- Plain bearing for the camera tilt of a hull crawler, on the side of the arm that has no seal.
- The arm's link is black anodised aluminium 6061-T6, 9.5 mm thick with a 12 mm hole through it. Two of these bearings share the hole, one from each face.
- A fixed pin of 7.9 mm diameter in the camera's clamp swings in them through 180°, slowly.
- The clamp's face stands 1.2 mm from the link's inner face. The two must not rub on each other.
- Load: at most about 30 N across the pin, when the arm's drive slips (3 N m at 98.5 mm).
- Always wet with salt water, never greased. 40 a year.

Salt water reaches this joint, so I choose phosphor bronze, which runs on a stainless pin without grease. The load hardly matters: 30 N on a pair of bushes is below 1 MPa.

Bronze makes the aluminium link corrode wherever salt water reaches both and the anodising is broken, and pressing the bush in can scrape the hole bare. So each bush goes in with sealant round its outside and under its flange. A scratch in the link beside the flange can still pit, and has to be sealed too.

Each bush reaches 4.5 mm into the link. Two of them leave half a millimetre between their ends, so both flanges can seat. The outside is 12.03 mm, a press fit in the 12 mm hole. The bore is 8 mm, and the pin's 0.1 mm of play allows for some closing when the bush is pressed in.

The flange is 14.5 mm across and 1 mm thick. On the inner side it fills most of the 1.2 mm gap and leaves 0.2 mm. If the clamp moves sideways, it meets bronze and not the link.

It is a simple turned part with a chamfer at each end of the bore.

The part in build123d (millimetres):

```python
"""Bush. For the near link, which has no seal."""

from build123d import *

PRESS = 0.03
LEAD_IN = 0.3
PIVOT_D, BUSH_D, BUSH_L, BUSH_FLANGE, BUSH_FLANGE_T = 8, 12, 4.5, 14.5, 1


def turned(outside, inside=None):
    """A round piece about z from (diameter, z) corners of its outside and of its bore, both with z rising."""
    inside = inside or [(0, outside[0][1]), (0, outside[-1][1])]
    with BuildPart() as piece:
        with BuildSketch(Plane.XZ):
            Polygon(*[(d / 2, z) for d, z in [*outside, *inside[::-1]]], align=None)
        revolve(axis=Axis.Z)
    return piece.part


def stepped(*steps, ends=LEAD_IN):
    """Corners of a shaft from its (diameter, from, to) steps, with both ends chamfered; a bore takes negative ends."""
    corners = [(d, z) for d, a, b in steps for z in sorted({a, b})]
    (d0, z0), (d1, z1) = corners[0], corners[-1]
    return [(d0 - 2 * ends, z0), (d0, z0 + abs(ends)), *corners[1:-1], (d1, z1 - abs(ends)), (d1 - 2 * ends, z1)] if ends else corners


BUSH_SECTIONS = stepped((BUSH_D + PRESS, -BUSH_L, 0), (BUSH_FLANGE, 0, BUSH_FLANGE_T)), stepped((PIVOT_D, -BUSH_L, BUSH_FLANGE_T), ends=-LEAD_IN)

result = turned(*BUSH_SECTIONS)
```
